- Job: a one-way valve on the outside of a pool robot's rear wall. It lets water out when the robot is lifted, and shuts when the pump draws the inside down by up to 20 mbar.
- Pegs: two on the wall, 77 mm apart on a level line, 6.5 mm at the tip and 6.8 mm at the foot. A 14 mm knob on each holds the part against the wall.
- Windows to cover: two, each 33.5 mm wide and 15 mm high. Their centres lie 19.25 mm either side of the midpoint between the pegs, their top edges 11 mm below the peg line.
- It must open under a few centimetres of water.
- Chlorinated or salt water, 10 to 35 °C, sun between uses.
- 60,000 a year.

The part must bend under a small head of water and still lie flat over its windows. Silicone sheet of 1.5 mm does both and stands chlorine and sun. A flat outline needs only a steel-rule die.

The sheet is 93 × 38 mm. It reaches 30 mm below the peg line, 4 mm past the lower edge of the windows, and over 10 mm past their outer ends. At 20 mbar each window pulls on it with 33.5 × 15 mm × 0.002 MPa = 1 N, which presses it onto the wall.

The knobs end 7 mm below the peg line, so 23 mm of flap swings free. Above the line, 8 mm of sheet keeps the holes from tearing out. The 6.5 mm holes stretch slightly over the foot of the pegs and stay put while the knobs go on. Corners are rounded by 3 mm.

The part in CadQuery (millimetres):

```python
"""Drain flap."""

import cadquery as cq

KNOB_Y = (24, 101)
KNOB_Z = 69
KNOB_PEG = 6.5
DRAIN_Z, DRAIN_FLAP_T = (43, 58), 1.5

DRAIN_FLAP = (KNOB_Y[1] - KNOB_Y[0] + 16, KNOB_Z - DRAIN_Z[0] + 4, 8)  # length; height below and above the pegs

result = (
    cq.Workplane("XY")
    .center(0, (DRAIN_FLAP[2] - DRAIN_FLAP[1]) / 2)
    .rect(DRAIN_FLAP[0], DRAIN_FLAP[1] + DRAIN_FLAP[2])
    .extrude(DRAIN_FLAP_T)
    .edges("|Z")
    .fillet(3)
    .cut(
        cq.Workplane("XY")
        .rarray(KNOB_Y[1] - KNOB_Y[0], 1, 2, 1)
        .circle(KNOB_PEG / 2)
        .extrude(DRAIN_FLAP_T)
    )
)
```
